Clamped beside a glass bioreactor, this case aims an infrared beam through the culture to follow its density. It rides on two upright 10 mm posts 112 mm apart, must slide along them and hold height and aim once two M6 hand knobs press on them from outside with 0.3 N m each, and may come off only at a 7.5 mm neck, 12 mm long, that ends 4 mm below a support ring whose recess between the posts is 64 mm wide. From the posts' midpoint at beam height, the beam leaves toward the glass 12 mm to the right, seen from outside, through a lens 6 mm across and 2.5 mm thick, and two 4 mm light pipes show outward at 8 mm either side and 7 mm up; a board of 56 x 31.4 x 1.6 mm goes in upright from below, before a cover that two 2.2 mm tapping screws hold, 25 mm either side and 9 mm outward; steam never reaches the case, and 200 are made yearly.

Box, forks and lens holder form one piece that no simple tool could release, and 200 a year would not repay a mould. Sintered PA12 needs none.

Each fork has a 10.4 mm seat with a vee on its inner side. The knob presses the post towards it. The vees would fit posts 2 × 0.2/cos 30° = 0.46 mm closer together than these, so near the ring, where the posts hardly bend, both need not seat. A post then has 0.2 mm of play to the back of its seat and 0.32 mm to the lips, so the case could be clamped turned by up to 0.52/112 rad, or 0.27°. It could also be clamped tipped up or down by 0.52/15 rad, or 2°, as the lips reach only 5 mm from mid-height and the back 10 mm. So it must be pushed home towards the glass while the knobs are tightened: the backs of both seats then bear on the posts over 20 mm of height and square the case, and the knobs' friction holds the aim. Lips narrow the fork's mouth to 8 mm over 10 mm of height, so it passes the 7.5 mm neck but not the 10 mm post.

A knob pushes with about 0.3/(0.2 × 0.006) = 250 N. Behind the post the fork is 9.8 mm thick and 20 mm high, and bending plus tension give about 9 MPa there. Holes of 8 mm take brass inserts for the knob threads; rubber pads in 4 mm holes hold a slack module up.

The box is 62 mm wide, to rise into the ring's recess. Slots in the end walls guide the board. A 3 mm snout holds the lens.

The part in FreeCAD (millimetres):

```python
"""Sender case."""

import FreeCAD as App
import Part
from FreeCAD import Vector
from math import asin, cos, degrees, radians, sin

POST_Y = 56
POST_D = 10
CASE_X = (-9, 15)
CASE_Y = 31
CASE_Z = (-16.5, 18)
CASE_WALL = 2.5
ARM_X, ARM_END, ARM_H, HOOK_D = -7, 72, 20, 10.4
LIP_MOUTH, LIP_H, VEE = 8, 10, 30  # lips keep each fork on its post, and the knob presses that towards a vee, which steadies the aim
PAD_D, PAD_L, PAD_SQUEEZE = 4, 6, 0.8  # their drag carries the module while its knobs are slack
PRINT_PLAY, GLUE_PLAY = 0.5, 0.3
LAMP_D, LAMP_Y, LAMP_Z, WINDOW_D = 4, 8, 7, 4
SENDER_WINDOW = 12
SNOUT_D = 10
SNOUT_L = 3
COLLIMATOR_D = 6
BOSS_AT, BOSS_D, BOSS_H, BOSS_PILOT = (9, 25), 6, 9, 1.7
BOARD_X = -3.8
BOARD_W = 56
BOARD_T = 1.6
GUIDE = 2.5
INSERT_D = 8
X, Y, Z = Vector(1, 0, 0), Vector(0, 1, 0), Vector(0, 0, 1)


def polar(r, angle):
    return Vector(r * cos(radians(angle)), r * sin(radians(angle)), 0)


def ring(outer, inner, height, base, axis):
    return Part.makeCylinder(outer / 2, height, base, axis).cut(Part.makeCylinder(inner / 2, height, base, axis))


CASE_W = CASE_X[1] - CASE_X[0]
PAD_Y = POST_Y - POST_D / 2 + PAD_SQUEEZE - PAD_L
BOSSES = [(BOSS_AT[0], side * BOSS_AT[1]) for side in (-1, 1)]


def fork_arm():
    """The arm on the +y side, with its fork, lips and pad hole."""
    post = Vector(0, POST_Y, 0)
    mouth = degrees(asin(LIP_MOUTH / HOOK_D))

    def hook(angle):
        return post + polar(HOOK_D / 2, angle)

    start = CASE_Y - 2.8  # inside the case wall
    outline = Part.makePolygon([
        hook(180 + mouth),
        Vector(ARM_X, POST_Y - LIP_MOUTH / 2, 0),
        Vector(ARM_X, start, 0),
        Vector(CASE_X[1], start, 0),
        Vector(CASE_X[1], POST_Y + 5, 0),
        Vector(-ARM_X, ARM_END, 0),
        Vector(ARM_X, ARM_END, 0),
        Vector(ARM_X, POST_Y + LIP_MOUTH / 2, 0),
        hook(180 - mouth),
    ])
    bore = Part.Arc(hook(180 - mouth), hook(0), hook(270 + VEE)).toShape()
    vee = Part.makePolygon([hook(270 + VEE), post - Vector(0, HOOK_D / 2 / cos(radians(VEE)), 0), hook(270 - VEE)])
    lip = Part.Arc(hook(270 - VEE), hook((450 - VEE + mouth) / 2), hook(180 + mouth)).toShape()
    profile = Part.Face(Part.Wire(outline.Edges + [bore] + vee.Edges + [lip]))
    profile.translate(Vector(0, 0, -CASE_Z[1]))
    arm = profile.extrude(Vector(0, 0, 2 * CASE_Z[1]))

    for z in (-LIP_H / 2 - 2 * ARM_H, LIP_H / 2):
        arm = arm.cut(Part.makeBox(-ARM_X, HOOK_D, 2 * ARM_H, Vector(ARM_X, POST_Y - HOOK_D / 2, z)))

    side = [(CASE_Y - 3, CASE_Z[0]), (POST_Y - 7, -ARM_H / 2), (ARM_END, -ARM_H / 2), (ARM_END, ARM_H / 2), (CASE_Y - 3, ARM_H / 2)]
    side = Part.Face(Part.makePolygon([Vector(-2 * CASE_X[1], y, z) for y, z in side + side[:1]]))
    arm = arm.common(side.extrude(Vector(4 * CASE_X[1], 0, 0)))

    arm = arm.cut(Part.makeCylinder(PAD_D / 2, POST_Y - PAD_Y, Vector(0, PAD_Y, 0), Y))
    return arm.cut(Part.makeCylinder(INSERT_D / 2, ARM_END - POST_Y, post, Y))


def module_case(windows, outer_holes):
    """A box, open below. Its two forks go over a pair of posts, and the knobs clamp them there."""
    arm = fork_arm()

    case = Part.makeBox(CASE_W, 2 * CASE_Y, CASE_Z[1] - CASE_Z[0], Vector(CASE_X[0], -CASE_Y, CASE_Z[0]))
    case = case.makeFillet(CASE_WALL, [e for e in case.Edges if e.BoundBox.ZLength > 1])
    case = case.makeFillet(1, [e for e in case.Edges if e.CenterOfMass.z > CASE_Z[1] - 0.01])
    case = case.fuse(arm).fuse(arm.mirror(Vector(0, 0, 0), Y)).removeSplitter()

    depth = CASE_Z[1] - CASE_WALL - CASE_Z[0]
    room_w = BOARD_W - 2 * GUIDE
    case = case.cut(Part.makeBox(CASE_W - 2 * CASE_WALL, room_w, depth, Vector(CASE_X[0] + CASE_WALL, -room_w / 2, CASE_Z[0])))
    slot_t, slot_w = BOARD_T + PRINT_PLAY, BOARD_W + PRINT_PLAY
    case = case.cut(Part.makeBox(slot_t, slot_w, depth, Vector(BOARD_X - PRINT_PLAY / 2, -slot_w / 2, CASE_Z[0])))

    for x, y in BOSSES:
        case = case.fuse(Part.makeBox(BOSS_D + 1, BOSS_D, BOSS_H, Vector(x - (BOSS_D + 1) / 2, y - BOSS_D / 2, CASE_Z[0])))
    case = case.removeSplitter()
    for x, y in BOSSES:
        case = case.cut(Part.makeCylinder(BOSS_PILOT / 2, BOSS_H - 1.5, Vector(x, y, CASE_Z[0]), Z))

    for y in windows:
        case = case.cut(Part.makeCylinder((WINDOW_D + GLUE_PLAY) / 2, CASE_WALL + 0.2, Vector(CASE_X[0] - 0.1, y, 0), X))
    for y, z, d in outer_holes:
        case = case.cut(Part.makeCylinder(d / 2, CASE_WALL + 0.2, Vector(CASE_X[1] + 0.1, y, z), -X))
    return case


case = module_case([SENDER_WINDOW], [(y, LAMP_Z, LAMP_D + GLUE_PLAY) for y in (-LAMP_Y, LAMP_Y)])
snout = ring(SNOUT_D, COLLIMATOR_D + GLUE_PLAY, SNOUT_L, Vector(CASE_X[0], SENDER_WINDOW, 0), -X)

result = case.fuse(snout).removeSplitter()
Part.show(result)
```
